A survey drone lands on two slim legs under its booms. Each leg's skin is 1 mm formed plastic, which would crumple. Design the strut inside that takes the landing. Stations run aft from the nose, heights up from the ground.

- Foot: a pad from station 380 to 421 at height 2.
- Top: a 25 mm carbon boom tube running fore and aft at height 190. The boom's skin leaves 29 mm round it.
- The leg sweeps forward as it rises. Outside, it is 8 mm thick with a 41 mm chord at the foot, and 16 mm thick from station 326 to 405 at height 160.
- Load: 222 N upward at the pad in a 3 g landing.
- It is bonded in for life, and mass counts.
- Two legs per aircraft, 300 a year.

The pad lies behind the top of the leg, so 222 N bends the strut as well as pressing it. The strut therefore follows the thickest part of the leg: 16 mm long at the foot and 26 mm at the boom, and as thick as the skin allows. It ends in a collar 34 mm long round the tube, 28.7 mm outside and 25.3 mm inside, so the load goes to the carbon and not to the skin.

Between heights 40 and 168 it is hollow, which saves weight where the leg is thick. Along the hollow I get about 20 MPa in bending and compression together, with the load in the middle of the pad. PA12 stands about twice that.

The tapered outside and closed hollow suit powder printing. A 4 mm cross hole near the foot and a 6 mm hole at the top let the loose powder out.

The part in CadQuery (millimetres):

```python
"""Leg core."""

import math
import cadquery as cq

WALL = 1.0
FIT = 0.2  # glue line between a skin and what is bonded into it
PAD = 2  # rubber under the legs
EDGE = 0.8  # half thickness of the trailing edges
BOOM_Z = 190
LEG = [(PAD, 380, 421, 8), (60, 360, 415, 11), (120, 340, 409, 14), (160, 326, 405, 16), (172, 321, 405, 19), (180, 315, 408, 23), (187, 311, 412, 26)]
TUBE_BORE = 25.3
TUBE_SOCKET = 28.7
LEG_CORE = ((384, 400), (335, 361))  # from, to along x at the foot and at the boom
LEG_HOLLOW = ((40, 3.6), (168, 8.6))  # height and width of each end of the core's hollow


def through(rows, x):
    """The row at x, on curves that pass through all rows and never overshoot them."""
    k = min(max(sum(r[0] <= x for r in rows) - 1, 0), len(rows) - 2)

    def rate(i, c):
        i = min(max(i, 0), len(rows) - 2)
        return (rows[i + 1][c] - rows[i][c]) / (rows[i + 1][0] - rows[i][0])

    def slope(i, c):
        p, q = rate(i - 1, c), rate(i, c)
        return 2 * p * q / (p + q) if p * q > 0 else 0

    h = rows[k + 1][0] - rows[k][0]
    t = (x - rows[k][0]) / h
    return [(1 - t) ** 2 * ((1 + 2 * t) * rows[k][c] + t * h * slope(k, c)) + t * t * ((3 - 2 * t) * rows[k + 1][c] + (t - 1) * h * slope(k + 1, c))
            for c in range(1, len(rows[0]))]


def steps(a, b, count):
    return [a + (b - a) * k / count for k in range(count + 1)]


def rod(diameter, a, b):
    """A cylinder from one point to another."""
    a, b = cq.Vector(a), cq.Vector(b)
    return cq.Workplane(obj=cq.Solid.makeCylinder(diameter / 2, (b - a).Length, a, b - a))


def curve(points):
    return cq.Edge.makeSpline(points, parameters=list(range(len(points))))


def level(x, z, inset):
    """Half the thickness of a leg's four-digit NACA section, inset square to its skin."""
    found = []
    for a in steps(-1.2, 1.2, 8):
        lead, trail, thick = through(LEG, z + inset * math.sin(a))
        for b in steps(-math.pi / 2, math.pi / 2, 16):
            u = min(max((x + inset * math.cos(a) * math.sin(b) - lead) / (trail - lead), 0), 1)
            half = 5 * (0.2969 * u ** 0.5 - 0.126 * u - 0.3516 * u ** 2 + 0.2843 * u ** 3 - 0.1036 * u ** 4) * (thick - EDGE) + EDGE * (u - u ** 100) ** 0.5
            found.append(half - inset * math.cos(a) * math.cos(b))
    return min(found)


def reach(z, inset, least=1.0):
    """From where to where along the chord a section is at least so thick."""
    lead, trail = through(LEG, z)[:2]
    ends = []
    for bad, need in ((lead + inset, 0.02), (trail - inset, least)):
        good = lead + 0.3 * (trail - lead)
        for _ in range(16):
            x = (good + bad) / 2
            good, bad = (x, bad) if 2 * level(x, z, inset) > need else (good, x)
        ends.append(good)
    return ends


def foil(z, inset):
    """The section at z from the trailing edge round the nose and back."""
    lead, trail = reach(z, inset)
    rows = [(x, level(x, z, inset)) for x in (lead + (trail - lead) * t * t * (2 - t) for t in steps(0, 1, 22))]
    left, right = ([cq.Vector(x, s * y, z) for x, y in rows] for s in (-1, 1))
    return [*left[:0:-1], cq.Vector(lead, 0, z), *right[1:]]


def spaced(a, b, count):
    """Stations from a to b at even steps along the leading edge: a loft through uneven ones bulges."""
    zs = steps(a, b, 200)
    run = [0]
    for p, q in zip(zs, zs[1:]):
        run.append(run[-1] + math.hypot(q - p, through(LEG, q)[0] - through(LEG, p)[0]))
    return [through(list(zip(run, zs)), s)[0] for s in steps(0, run[-1], count)]


def blade(a, b, count, inset):
    """The skin of a leg from a to b, open at the trailing edge, lofted in so many steps."""
    sections = [cq.Wire.assembleEdges([curve(foil(z, inset))]) for z in spaced(a, b, count)]
    return cq.Solid.makeLoft(sections).Faces()[0]


def make_leg_core():
    """A hollow strut in the thick part of a leg, which takes a landing straight to the tube"""
    (foot, top), inset = LEG_CORE, WALL + FIT + 0.1  # the formed shell thins least here
    sides = [(PAD, *foot), (BOOM_Z - 10, *top)]
    bottom = PAD + inset + 0.2
    front, rear = through(sides, bottom)
    block = (
        cq.Workplane("XZ")
        .polyline([(front, bottom), (rear, bottom), (top[1], BOOM_Z - 10), (top[0], BOOM_Z - 10)])
        .close()
        .extrude(15, both=True)
    )

    # the skin parts the block in three; the strut is the middle piece
    pieces = block.val().split(blade(PAD + 1, LEG[-1][0], 24, inset)).Solids()
    strut = min(pieces, key=lambda s: abs(s.Center().y))

    ends, outlines = [], []
    for z, width in LEG_HOLLOW:
        front, rear = through(sides, z)
        ends.append(cq.Vector((front + rear) / 2, 0, z))
        outline = cq.Sketch().rect(rear - front - 3, width).vertices().fillet(1).reset()
        outlines.append(outline.moved(cq.Location(ends[-1])))
    hollow = cq.Workplane("XY").placeSketch(*outlines).loft()

    return (
        cq.Workplane(obj=strut)
        .union(rod(TUBE_SOCKET, (top[0] - 3, 0, BOOM_Z), (top[1] + 5, 0, BOOM_Z)))
        .cut(rod(TUBE_BORE, (top[0] - 4, 0, BOOM_Z), (top[1] + 6, 0, BOOM_Z)))
        .cut(hollow)
        # the powder's ways out
        .cut(rod(4, ends[0] + cq.Vector(0, -10, 3), ends[0] + cq.Vector(0, 10, 3)))
        .cut(rod(6, ends[1] - cq.Vector(0, 0, 1), ends[1] + cq.Vector(0, 0, 15)))
    )


result = make_leg_core()
```
